Each side of an open wire feeder is a 2 mm steel sheet with a large window, which leaves limbs only about 30 mm wide. Something must stiffen the window's edge and give the hand a smooth one.

- Window corners, in mm back and up from the sheet's front lower corner: (30, 32) R24, (30, 180) R16, (182, 260) R42, (190, 32) R38.
- It is welded to the sheet's inner face and must not narrow the window.
- A cross bar passes 12 mm outside the window's rounded upper rear corner.
- People push sideways on the feeder with up to 200 N.
- 400 a year, for left and right sides.

The limbs bend sideways easily: 30 x 2 mm of sheet has a second moment of only 20 mm⁴. A flat bar on edge, 12 x 2 mm with rounded edges, has about 280 mm⁴, over ten times as much, for very little steel. It also widens the edge that a hand bears on from 2 to 14 mm.

Width alone doesn't make that edge smooth. The bar lies flush behind the sheet's cut edge and leaves its outer corner bare, and a hand can be cut on that as well as on a square edge of the bar. So all the bar's edges are rounded to 0.5 mm, those at its ends too.

The sheet's designer is asked to round both corners of the window's cut edge to 0.5 mm as well. The same sheet serves left and right, so either corner can be the outer one, and the inner one lies open beside the bar's rounding. Without this the sheet can still cut a hand.

The bar is S235, bent the easy way, across its 2 mm. The tightest inside radius of 16 mm is eight times the thickness. Its inner face follows the window exactly, so the opening keeps its full size, and its thickness grows outward and stays about 10 mm clear of the cross bar.

The ends meet with a 1 mm gap in the middle of the straight lower edge, away from the bends. The bar is rounded alike toward the sheet and away from it, so one piece serves both sides.

CAD program (CadQuery, mm):

```python
"""Window rim."""

import cadquery as cq

RIM_W, RIM_T = 12, 2
RIM_EDGE = 0.5  # radius on all edges of the bar, for the hand
FEEDER_WINDOW = [(30, 32, 24), (30, 180, 16), (182, 260, 42), (190, 32, 38)]

window = cq.Workplane("XY").polyline([(x, y) for x, y, _ in FEEDER_WINDOW]).close().extrude(RIM_W)
for x, y, radius in FEEDER_WINDOW:
    window = window.edges(cq.selectors.NearestToPointSelector((x, y, RIM_W / 2))).fillet(radius)

gap = (FEEDER_WINDOW[0][0] + FEEDER_WINDOW[-1][0]) / 2
rim = (
    window.faces("|Z")
    .shell(RIM_T)
    .cut(
        cq.Workplane("XY")
        .box(1, 2 * RIM_T, 2 * RIM_W)
        .translate((gap, FEEDER_WINDOW[0][1] - RIM_T / 2, RIM_W / 2))
    )
)

# All edges but the lines across the bar where its flats run into its bends
rim = (
    rim.edges()
    .filter(lambda e: abs(e.Center().z - RIM_W / 2) > 1 or abs(e.Center().x - gap) < 1)
    .fillet(RIM_EDGE)
)

result = rim
```
